- Corner joint at the front of a block robot's body. It ties four pieces together at one point.
- Datum: the joint's centre, with X forward, Y sideways, Z up.
- Side wall: a 4.8 mm pin arrives along Y and needs the kit's hole (4.9 mm, counterbored 6.2 × 0.8 mm in both faces), in a layer 8 mm wide.
- Controller case below, frame above, cross beam in front: each offers a 4.9 mm hole with the same counterbores. The holes point at the datum and run from 4.1 to 11.9 mm from it.
- Nothing attaches behind.
- Load: 5 N in any direction, the whole robot hanging from one corner.
- The pieces push on and pull off by hand, and must not rattle.
- Two per robot, so 60,000 a year.

Three neighbours offer holes and one brings a pin, so the part is an eye with three pins: up, down and forward.

The eye is 7.4 mm across and 7.8 mm wide and has the kit's hole through it. Each pin starts as a 6.0 mm neck that ends 4.7 mm from the centre, inside the neighbour's counterbore. It goes on at 4.8 mm and ends at 11.85 mm, just below the far face.

Ribs bring the pins to 4.98 mm in the 4.9 mm holes, which takes out the rattle. Slit ends with 5.5 mm lips hold the pieces on. I estimate about 22 N per lip against the 5 N load, still to be tested.

The lips must spring, so the material is acetal. The mould parts in the eye's middle plane, where all three pins lie, and a core pin forms the bore of each.

The model, in build123d:

```python
"""T connector."""

import functools
import math
from build123d import *

PITCH = 8
PLAY = 0.1  # each piece stays this far inside its grid cell
BEAM_W, BEAM_T = 7.4, 7.8
HOLE_D, CBORE_D, CBORE_H = 4.9, 6.2, 0.8  # the system's pin hole
DRAFT = 0.6
SLOPE = math.tan(math.radians(DRAFT))
PIN_D, PIN_BORE, COLLAR_D, COLLAR_H = 4.8, 3.0, 6.0, 1.4  # the system's pin
LIP_D = 5.5
LIP_H = 0.8
SLIT_W = 1.6
SLIT_L = 6.4
RIB_D, RIB_L, RIB_REACH = 0.6, 4, 2.49  # friction ribs
UP = (Align.CENTER, Align.CENTER, Align.MIN)


def turned(*profile):
    """A solid of revolution about Z from (radius, z) points."""
    with BuildPart() as body:
        with BuildSketch(Plane.XZ):
            Polygon(*profile, align=None)
        revolve(axis=Axis.Z)
    return body.part


@functools.cache
def pin_hole(beyond=PLAY):
    """The pin hole with both counterbores, narrowest in its middle."""
    seat, mouth = BEAM_T / 2 - CBORE_H, BEAM_T / 2 + beyond
    half = [(HOLE_D / 2 + SLOPE * seat, seat), (CBORE_D / 2, seat), (CBORE_D / 2 + SLOPE * (mouth - seat), mouth), (0, mouth)]
    return turned(*[(r, -z) for r, z in half[::-1]], (HOLE_D / 2, 0), *half)


def drafted(sketch, below, above):
    """A sketch on the parting plane, drawn out both ways with draft."""
    with BuildPart() as body:
        extrude(sketch, amount=above, taper=DRAFT)
        extrude(sketch, amount=-below, taper=DRAFT)
    return body.part


def pin_bore(layers):
    """The bore of a pin's end, from the collar's middle up."""
    length = layers * PITCH
    return turned((0, 0), (PIN_BORE / 2, 0), (PIN_BORE / 2 + SLOPE * length, length), (0, length))


@functools.cache
def pin_end(layers, ribs):
    """Half the collar on z = 0, and an end that passes so many beams and is slit only inside the last. Its lip is ramped both ways, so that it lets go again."""
    r, tip, ramp = PIN_D / 2, layers * PITCH - 1.5 * PLAY, (LIP_D - PIN_D) / 2
    lip = tip - LIP_H
    with BuildPart() as end:
        add(turned((0, 0), (COLLAR_D / 2, 0), (COLLAR_D / 2, COLLAR_H / 2), (r, COLLAR_H / 2),
                   (r, lip), (LIP_D / 2, lip + ramp), (LIP_D / 2, lip + ramp + 0.05), (r, tip), (0, tip)))
        if ribs:
            with Locations(*[(s * (RIB_REACH - RIB_D / 2), 0, (k + 0.5) * PITCH) for s in (-1, 1) for k in range(layers)]):
                Cylinder(RIB_D / 2, RIB_L)
        add(pin_bore(layers), mode=Mode.SUBTRACT)
        with BuildSketch(Plane.XZ):
            with Locations((0, tip)):
                SlotOverall(2 * SLIT_L, SLIT_W, rotation=90)
        extrude(amount=PIN_D, both=True, mode=Mode.SUBTRACT)
        with BuildSketch(Plane.XY.offset(lip - LIP_H)):  # the lip is oval, and round when squeezed
            Circle(COLLAR_D)
            SlotOverall(LIP_D + 0.02, PIN_D + 0.02, mode=Mode.SUBTRACT)
        extrude(amount=tip, mode=Mode.SUBTRACT)
    return end.part


def eye():
    """One hole's length of beam, its hole along Y."""
    with BuildPart() as ring:
        with BuildSketch(Plane.XZ) as outline:
            Circle(BEAM_W / 2)
        add(drafted(outline.sketch, BEAM_T / 2, BEAM_T / 2))
    return ring.part


def connector(*turns):
    """An eye with a pin at each of these angles about its hole, counted from +Z toward +X."""
    with BuildPart() as part:
        add(eye())
        with Locations(*[Rot(0, turn, 0) for turn in turns]):
            Cylinder(COLLAR_D / 2, PITCH / 2, align=UP)
            with Locations((0, 0, PITCH / 2)):
                add(pin_end(1, True))
        add(pin_hole(), rotation=(90, 0, 0), mode=Mode.SUBTRACT)
    return part.part


result = connector(0, 90, 180)
```
